On a motion platform's base, a small junction box and the frame's earth wire are screwed to the top of a steel tube. The tube's wall is too thin to hold their threads; this piece gives them something to bite on.

Datum: the box's centre, on the tube's middle line, x along the tube.

- Tube: 80 mm wide, wall 3, outside corners R5. Two brace tubes, level with its top, are welded to its +y side, from x = 8 to 101 either way.
- Box: feet 138 x 74, four M4 screws at (±63, ±27), which reach 6 mm below the feet.
- Earth lug: 11 mm across, one M6 screw at (85, -27), which reaches 7 mm below the lug. It needs bare, conducting metal.
- The tube must not be pierced.
- Loads: the box's weight and pulls on its cables.
- Outdoors, 30 a year.

An 8 mm plate answers the screws: the M6 ends 1 mm above the tube and the M4s 2 mm above it. The holes can be tapped right through, and the tube's wall closes them from below. In the bare 3 mm wall an M6 would find only three threads; here it has seven.

S235 welds to the tube and gives the earth screw a direct metal path into the frame. The lug's spot is masked when the base is painted.

The plate is 74 mm wide like the box. Its long edges lie 2 mm past the tube's flat, over the start of the R5 corners, and the weld fills the 0.4 mm gap there. On the +y side the braces' beads already lie in that corner; they are ground flush with the tube's top before the plate is laid on, so that it lies flat. It is 200 mm long, so the earth screw stands 15 mm from the end, and the lug clears the box's foot by 10 mm. The corners are R6.

Laser cutting gives the outline, and the threads are drilled and tapped before welding.

The model, in CadQuery:

```python
"""Box pad. Gives the junction box's screws and the base's earth screw more thread than the tube's wall could."""

import cadquery as cq


def four(x, y=None):
    """The corners of a centred rectangle, from its half sizes."""
    y = x if y is None else y
    return [(x, y), (-x, y), (-x, -y), (x, -y)]


BOX_W = 74
BOX_R = 6
BOX_PAD_L = 200
BOX_PAD_T = 8
BASE_EARTH = (85, -27)
BOX_SCREWS = four(63, 27)

pad = (
    cq.Workplane("XY")
    .box(BOX_PAD_L, BOX_W, BOX_PAD_T, centered=(True, True, False))
    .edges("|Z")
    .fillet(BOX_R)
    .faces(">Z")
    .workplane(origin=(0, 0, BOX_PAD_T))
    .pushPoints(BOX_SCREWS)
    .hole(4)
    .pushPoints([BASE_EARTH])
    .hole(6)
)

result = pad
```
